- The magnetic core of a small two-pole induction motor's rotor: it carries the flux and passes the torque to the shaft.
- Heights from the top of the shaft's collar, on which it stands.
- Shaft: ground knurl 14.55 mm across, 0 to 39 mm. Torque up to 0.35 N m.
- Stator: 44 mm bore, 24 slots, iron from 0 to 40 mm. The radial air gap should be 0.25 to 0.4 mm.
- Cage: aluminium, die cast through this part. Its bars need about 380 mm² of section in all. Its end rings, 19 mm inside and 43 mm outside, must cover the bars' ends.
- The motor must start from any position without locking to the stator's slots.
- 3,450 rpm at 60 Hz, in a closed motor whose cut-out opens at 130 °C.
- Quantity: 4,000 a year.

Alternating flux would drive large eddy currents through solid iron, so the core is a stack of 80 stamped and interlocked sheets, each 0.5 mm thick. It is 40 mm long, to match the stator.

The outside is 43.4 mm, which leaves a 0.3 mm air gap. The 14.5 mm bore is pressed on the knurl with 0.05 mm of interference. It has to pass 350 / 7.25 = 48 N round its edge in a jam.

Eighteen pear-shaped slots of 21 mm² give the cage its 380 mm². They widen outward, so the teeth between them stay at least 3 mm wide from root to tip and no part of a tooth chokes the flux. An iron bridge of 0.45 mm closes each slot and keeps molten aluminium out of the air gap. It is thin enough to saturate, so little flux takes that short cut.

The slots twist by 15° over the length. That is one slot pitch of the stator, so no bar lines up with a stator slot along its whole length.

The part in build123d (millimetres):

```python
"""Rotor core."""

from math import cos, radians, sin
from build123d import *

STATOR_BORE = 44
AIR_GAP = 0.3
CORE_L = 40
BARS, BAR_TOP, BAR_FOOT, SKEW = 18, (19.4, 1.85), (14.5, 1), 15  # a pear-shaped bar's two circles, as place and radius
ROTOR_BORE = 14.5


def polar(r, angle):
    return r * cos(radians(angle)), r * sin(radians(angle))


def turned(*points, arc=360):
    """A solid of revolution about z through (r, z) or (r, z, corner radius)."""
    with BuildPart() as solid:
        with BuildSketch(Plane.XZ) as section:
            Polygon(*[p[:2] for p in points], align=None)
            for r, z, radius in (p for p in points if len(p) == 3):
                fillet(section.vertices().sort_by_distance((r, z))[0], radius)
        revolve(axis=Axis.Z, revolution_arc=arc)
    return solid.part


def ring(bore, outside, z0, z1):
    return turned((bore / 2, z0), (outside / 2, z0), (outside / 2, z1), (bore / 2, z1))


def rotor_bars():
    """Deep bars between parallel teeth."""
    half = 180 / BARS
    top, foot = [[Vector(x, 0) + Vector(polar(r, side * (90 + half))) for side in (1, -1)] for x, r in (BAR_TOP, BAR_FOOT)]
    with BuildSketch() as section:
        with BuildLine():
            ThreePointArc(top[1], (sum(BAR_TOP), 0), top[0])
            Line(top[0], foot[0])
            ThreePointArc(foot[0], (BAR_FOOT[0] - BAR_FOOT[1], 0), foot[1])
            Line(foot[1], top[1])
        make_face()
    bar = Solid.extrude_linear_with_rotation(section.face(), (0, 0, 0), (0, 0, CORE_L), SKEW)
    return [Rot(Z=k * 360 / BARS) * bar for k in range(BARS)]


bore_stock = 0
stock = 0

with BuildPart() as core:
    add(ring(ROTOR_BORE - 2 * bore_stock, STATOR_BORE - 2 * AIR_GAP + 2 * stock, 0, CORE_L))
    add(rotor_bars(), mode=Mode.SUBTRACT)

result = core.part
```
